A serving robot's forearms are covers round a steel pipe that carries the tray, and this is the half on the robot's left of each arm, so it faces outwards on one arm and inwards on the other. From the point where the pipe's upright and forward axes cross, the 21.3 mm pipe bends at a 45 mm radius and ends 338 mm ahead, and the 66 mm upper arm ends 48 mm above, where a 59.7 mm ABS ring on the pipe reaches 3 mm down into the forearm and is cemented to both its halves; on the outer side two 14 mm bosses stand out 200 and 320 mm ahead, and on the inner side a sensor's lead with a 10 x 4.5 mm plug comes out 320 mm ahead. From 94 mm ahead the tray's carrier lies 30 mm above the axis and 34 mm outside it; 400 pieces a year, wiped daily.

The pipe carries the load, so this is only a skin: ABS with a mean wall of 3 mm, vacuum-formed and painted. The arm is parted along the upright plane that holds the pipe's bend. Each half then lifts straight off its tool, and the seam follows one flat plane.

The section starts at 33 mm radius, flush with the upper arm. It is down to about 28 mm half height where the carrier begins, 2 mm under it, and to about 21 mm at the wrist. That still leaves 7 mm round the pipe for the lead. The rounded hand closes the end about 367 mm ahead, beyond the pipe.

Two 15 mm holes, 200 and 320 mm ahead, pass the bosses on one arm. On the other arm the front hole passes the lead and its plug and the rear one stays empty, so one drilling pattern serves both.

The part in FreeCAD (millimetres):

```python
"""Forearm left half. Heights count from the floor: the pipe's axes cross at (0, 0, 1012). Ahead is -y, and the robot's left is +x."""

import math

import FreeCAD as App
import Part
from FreeCAD import Vector

WALL = 3  # mean wall of all formed shells
BOND = 0.15  # cement line round ribs and inserts
SEAM = BOND / 2  # each half shell stops so far short of its seam
ARM_R = 33
ELBOW_Z, ELBOW_R, FOREARM_Z = 1060, 45, 1012
FOREARM = [(-20, ARM_R, ARM_R), (0, ARM_R, ARM_R), (15, ARM_R, ARM_R), (75, 31, 31), (125, 29, 28), (200, 26, 25), (270, 22, 21), (320, 23, 24), (370, 22, 23)]
FINGERS = 26  # the hand's rounded end
BOSS_Y = (-200, -320)
BOSS_HOLE = 15
LEFT = 1  # the robot's own
PAST = 1  # how far a room runs past the seam


def faired(rows):
    """A fair curve through the rows, as a batten takes it: the row at any length along it, and its whole length."""
    step = [math.dist(a, b) for a, b in zip(rows, rows[1:])]
    run = [0.0]
    for d in step:
        run.append(run[-1] + d)
    bend = [[0.0] * len(rows[0]) for _ in rows]
    for _ in range(40):
        for k in range(1, len(rows) - 1):
            p, q = step[k - 1], step[k]
            bend[k] = [(6 * ((c - b) / q - (b - a) / p) - p * m - q * n) / (2 * (p + q)) for a, b, c, m, n in zip(*rows[k - 1 : k + 2], bend[k - 1], bend[k + 1])]

    def row(s):
        k = min(max(sum(r <= s for r in run) - 1, 0), len(step) - 1)
        t = (s - run[k]) / step[k]
        return [a + (b - a) * t - step[k] ** 2 * t * (1 - t) * ((2 - t) * m + (1 + t) * n) / 6 for a, b, m, n in zip(rows[k], rows[k + 1], bend[k], bend[k + 1])]

    return row, run[-1]


def solve(rising, low, high):
    """Where a rising function passes zero."""
    for _ in range(32):
        mid = (low + high) / 2
        low, high = (mid, high) if rising(mid) < 0 else (low, mid)
    return low


class Limb:
    """One half of a forearm, parted at x = 0: round the elbow and forward to the fingers."""

    STRAIGHT = ELBOW_Z - FOREARM_Z - ELBOW_R

    def __init__(self, side):
        reach, wide, deep = FOREARM[-1]
        tip = [(reach + FINGERS * math.sin(a), wide * math.cos(a), deep * math.cos(a)) for a in map(math.radians, (25, 45, 62, 78))]
        self.row, self.length = faired(FOREARM + tip)
        self.side = side
        self.pull = Vector(side, 0, 0)

    def depth(self, s):
        return self.row(s)[1]

    def turn(self, s):
        return min(max((self.row(s)[0] - self.STRAIGHT) / ELBOW_R, 0), math.pi / 2)

    def heading(self, s):
        return Vector(0, -math.sin(self.turn(s)), -math.cos(self.turn(s)))

    def point(self, s, t):
        reach, wide, deep = self.row(s)
        turn = self.turn(s)
        across = Vector(0, math.cos(turn), -math.sin(turn))
        middle = Vector(0, -ELBOW_R, FOREARM_Z + ELBOW_R) + across * ELBOW_R + self.heading(s) * (reach - self.STRAIGHT - ELBOW_R * turn)
        return middle + self.pull * (wide * math.sin(t)) + across * (deep * math.cos(t))

    def normal(self, s, t):
        along = self.point(s + 0.01, t) - self.point(s - 0.01, t)
        across = self.point(s, t + 0.001) - self.point(s, t - 0.001)
        out = across.cross(along)
        out.normalize()
        return out * self.side

    def under(self, s, t, inset):
        return self.point(s, t) - self.normal(s, t) * inset if inset else self.point(s, t)

    def level(self, z):
        return solve(lambda s: self.row(s)[0] - z, 0, self.length)

    def solid(self, s0, s1, step, inset=0):
        """Lofted from s0 to s1. With an inset it is the room inside, which runs past the seam."""
        count, past, wires = round((s1 - s0) / step), PAST if inset else -SEAM, []
        for k in range(count + 1):
            s = s0 + (s1 - s0) * k / count
            over = past / self.depth(s)
            points = [self.under(s, -over + (math.pi + 2 * over) * i / 20, inset) for i in range(21)]
            for i in (0, -1):
                points[i] = points[i] - self.pull * (points[i].dot(self.pull) + past)
            if k in (0, count):
                axis = self.heading(s)
                middle = points[10]
                points = [p - axis * (p - middle).dot(axis) for p in points]
            curve = Part.BSplineCurve()
            curve.interpolate(Points=points, Parameters=[float(i) for i in range(21)])
            wires.append(Part.Wire([curve.toShape(), Part.LineSegment(points[-1], points[0]).toShape()]))
        return Part.makeLoft(wires, True, False, False, 8)


def forearm_form(side, inset=0):
    skin = Limb(side)
    return skin.solid(skin.level(0) - 12 * bool(inset), skin.length, 9, inset)


side = LEFT

half = forearm_form(side).cut(forearm_form(side, WALL))
for y in BOSS_Y:
    half = half.cut(Part.makeCylinder(BOSS_HOLE / 2, 4 * ARM_R, Vector(-2 * ARM_R, y, FOREARM_Z), Vector(1, 0, 0)))

result = half
Part.show(result)
```
